- Floor of a pedal tray; it carries a set of racing pedals between two upright steel cheeks.
- Datum: centre of the pedal set's underside; y points forward.
- Pedal set: a stiff base, 400 mm wide and 380 mm long, with four M6 threads on a 300 mm square, screwed from below.
- Cheeks: inner faces 430 mm apart, with M8 bolts at y -155 and y 155, 25 mm below the datum.
- Braking pushes forward with 1,000 N in the middle, 198 mm above the datum.
- The driver's heels rest at the rear edge.
- The whole machine has a weight limit, and this part rides on the moving frame.
- Needed: 300 a year.

Braking tips the pedal set forward more than it pushes it. About the bolts the moment is 1,000 N × 223 mm = 223 N·m, which puts 360 N up or down on each bolt, and 250 N forward comes on top: about 440 N. In 3 mm steel an M8 bolt then bears with 18 MPa.

The plate is laser cut and bent. Its sides fold down 42 mm to meet the cheeks and take the bolts. The rear edge folds down too, so the heels meet a bend and not a cut edge. The front stays open.

The pedal base is stiff by itself, so the plate needs metal only round the screws and along the edges. Two windows, 105 × 280 mm with 15 mm corners, take out 1.4 kg and leave a 20 mm strip between them. The four M6 screws pass through the solid bands outside.

The model, in FreeCAD:

```python
"""Pedal plate. The brief's datum lies at z = 205, on the plate's upper face; x and y are counted from it."""

import FreeCAD as App
import Part
from FreeCAD import Vector

CLEAR = {3: 3.4, 4: 4.5, 5: 5.5, 6: 6.6, 8: 9}
TRACK = 700
FRAME_X = TRACK / 2 - 8
SHEET = 3
TRAY_X = 215
TRAY_L = 380
TRAY_TOP = 205
TRAY_SKIRT = 42
TRAY_BOLTS = 310
TRAY_BOLT_Z = 180
PEDAL_SCREWS = (300, 300)


def folded_sheet(face, t, run):
    """A sheet folded along run: the points follow its outer face, and the metal lies to their left, seen against run. Bends have one thickness of inside radius."""
    normal = Vector(run).normalize()
    ways = [(b - a).normalize() for a, b in zip(face, face[1:])]
    lefts = [normal.cross(w) for w in ways]
    back = [p + (a + b) * (t / (1 + a.dot(b))) for p, a, b in zip(face, lefts[:1] + lefts, lefts + lefts[-1:])]
    sheet = Part.Face(Part.makePolygon(face + back[::-1] + face[:1])).extrude(run)
    for corners, radius in ((back[1:-1], t), (face[1:-1], 2 * t)):
        middles = [p + run * 0.5 for p in corners]
        bends = [e for e in sheet.Edges if any(e.CenterOfMass.distanceToPoint(m) < 0.01 for m in middles)]
        sheet = sheet.makeFillet(radius, bends)
    return sheet


def grid(x, y):
    return [(i * x / 2, j * y / 2) for i in (-1, 1) for j in (-1, 1)]


def pan(width, top, skirt, length):
    """A plate with both side edges and the end at -y folded down."""
    x, y = width / 2, length / 2
    sides = [Vector(x, y, top - skirt), Vector(x, y, top), Vector(-x, y, top), Vector(-x, y, top - skirt)]
    x_end = x - 2 * SHEET
    end = [Vector(-x_end, y, top), Vector(-x_end, -y, top), Vector(-x_end, -y, top - skirt)]
    channel = folded_sheet(sides, SHEET, Vector(0, -(length - 2 * SHEET), 0))
    return channel.fuse(folded_sheet(end, SHEET, Vector(2 * x_end, 0, 0))).removeSplitter()


TRAY_ROW = (-TRAY_BOLTS / 2, TRAY_BOLTS / 2)

cuts = []
for y in TRAY_ROW:
    cuts.append(Part.makeCylinder(CLEAR[8] / 2, 2 * FRAME_X, Vector(-FRAME_X, y, TRAY_BOLT_Z), Vector(1, 0, 0)))
for x, y in grid(*PEDAL_SCREWS):
    cuts.append(Part.makeCylinder(CLEAR[6] / 2, SHEET, Vector(x, y, TRAY_TOP - SHEET)))
for x in (-125 / 2, 125 / 2):
    window = Part.makeBox(105, 280, SHEET, Vector(x - 105 / 2, -280 / 2, TRAY_TOP - SHEET))
    uprights = [e for e in window.Edges if e.BoundBox.ZLength > SHEET / 2]
    cuts.append(window.makeFillet(15, uprights))

result = pan(2 * TRAY_X, TRAY_TOP, TRAY_SKIRT, TRAY_L).cut(cuts)
Part.show(result)
```
